The rear wall of a sealed SF6 tank, 4 mm of 304L with a 60 mm vent hole, needs a seat for a rupture disc that bursts at 0.4 MPa. The disc is 0.3 mm thick and 110 mm across, and lies under a 6 mm clamping ring of the same diameter; both have six holes for M6 x 14 bolts on a 94 mm circle. An O-ring of 70 x 2.5 mm seals under the disc. Seat, disc, ring and 4 mm bolt heads must stay within the wall's 25 mm deep recess. The seat holds vacuum as well as pressure, and stands outdoors. Yearly need: 800.

Disc and clamping ring settle the outline: 110 mm outside, 60 mm bore, six M6 threads on 94 mm. The seat is cut from 304L plate, like the wall it is welded to. Groove and threads are then milled in one set-up.

It is 10 mm thick. Under the ring and disc an M6 x 14 bolt has 7.7 mm left, all of it in thread, and the whole stack comes to 20.3 mm in the 25 mm recess.

The groove runs from 69 to 76 mm in diameter and is 2 mm deep, so the 2.5 mm cord is squeezed by a fifth. It lies inside the bolt circle with 6 mm of metal up to the threads, and no bolt hole needs a seal of its own. The threads go right through. Welds at both bore and rim therefore have to keep gas from creeping under the seat and up into them.

At bursting pressure the disc lifts with 0.4 x 4,536 = 1.8 kN, or 300 N a bolt.

The model, in OpenSCAD:

```openscad
// Disc seat.

$fn = 192;

DISC_SEAL = [69, 76];
SEAL_DEPTH = 2;
DISC_BORE = 60;
DISC_D = 110;
DISC_PCD = 94;
DISC_SEAT_T = 10;
eps = 0.01;

// A ring between two diameters, from z up by width.
module groove(inner, outer, z, width) {
    rotate_extrude()
        translate([inner / 2, z])
            square([(outer - inner) / 2, width]);
}

difference() {
    cylinder(d = DISC_D, h = DISC_SEAT_T);
    translate([0, 0, -eps])
        cylinder(d = DISC_BORE, h = DISC_SEAT_T + 2 * eps);
    groove(DISC_SEAL[0], DISC_SEAL[1], DISC_SEAT_T - SEAL_DEPTH, SEAL_DEPTH + eps);
    for (i = [0:5])
        rotate([0, 0, i * 60])
            translate([DISC_PCD / 2, 0, -eps])
                cylinder(d = 6, h = DISC_SEAT_T + 2 * eps);  // M6
}
```
